Six columns hold up the two runways of a gantry scanner in a precast plant. Design the upright itself. The datum is the floor on the column's axis; y runs along the runway.

1. It stands on a 500 × 450 × 20 mm foot plate, top at z = 30, and carries a 310 × 720 × 20 mm head plate, underside at z = 2,440, with a 30 mm hole on the axis that vents the tube. Both are steel.
2. Four 12 mm gussets brace the foot, 290 mm high, with inner edges at x = ±100 and centres at y = ±100. Four more brace the head, with inner edges at y = ±150 and centres at x = ±50.
3. On one column, a 160 × 540 mm pad for a connector box lies at y = 150, centred at z = 1,350.
4. Loads: 10 kN down, and 2.3 kN along y at z = 2,780. The head may move 2 mm.
5. Indoors, with cement dust and splashes.
6. Thirty a year.

The push along y decides the section, because it bends the column over its whole height. The gussets ask for faces 200 mm apart in x and 300 mm in y, so a stock 200 × 300 mm hollow section fits with its deep side along the push.

With a 5 mm wall, I is 6.2×10⁷ mm⁴. The foot sees 2,300 × 2,750 = 6.3 kN m, or 15 N/mm², plus 2 N/mm² from the weight. The head moves about 1 mm, half of what is allowed.

The 12 mm corner radius leaves 176 mm of flat on the narrow side, enough for the 160 mm pad.

The material is S235, which welds readily to the plates. The tube is sawn square to 2,410 mm, the distance between the plates, and painted with its weldment. It needs no holes.

The part in FreeCAD (millimetres):

```python
"""Column. Its lower end lies on z = 0 here, which is 30 above the floor."""

import FreeCAD as App
import Part
from FreeCAD import Vector

BEAM = (200, 300, 5, 12)  # columns and runways
FLOOR_PLATE = (600, 600, 10)  # cast into the slab; its anchors are left off
BASE_PLATE = (500, 450, 20)
CAP_PLATE = (310, 720, 20)
RUNWAY_Z = 2510  # underside
PAD = (300, 720, 20)
LEVEL_GAP = 30  # between cap plate and pad
BASE_TOP = FLOOR_PLATE[2] + BASE_PLATE[2]
CAP_Z = RUNWAY_Z - PAD[2] - LEVEL_GAP - CAP_PLATE[2]
COLUMN_H = CAP_Z - BASE_TOP


def rounded_bar(w, h, r, length):
    box = Part.makeBox(w, h, length, Vector(-w / 2, -h / 2, 0))
    upright = [e for e in box.Edges if e.BoundBox.ZLength > length / 2]
    return box.makeFillet(r, upright)


w, h, wall, r = BEAM
length = COLUMN_H

outside = rounded_bar(w, h, r, length)
inside = rounded_bar(w - 2 * wall, h - 2 * wall, r - wall, length)
bar = outside.cut(inside)

result = bar
Part.show(result)
```
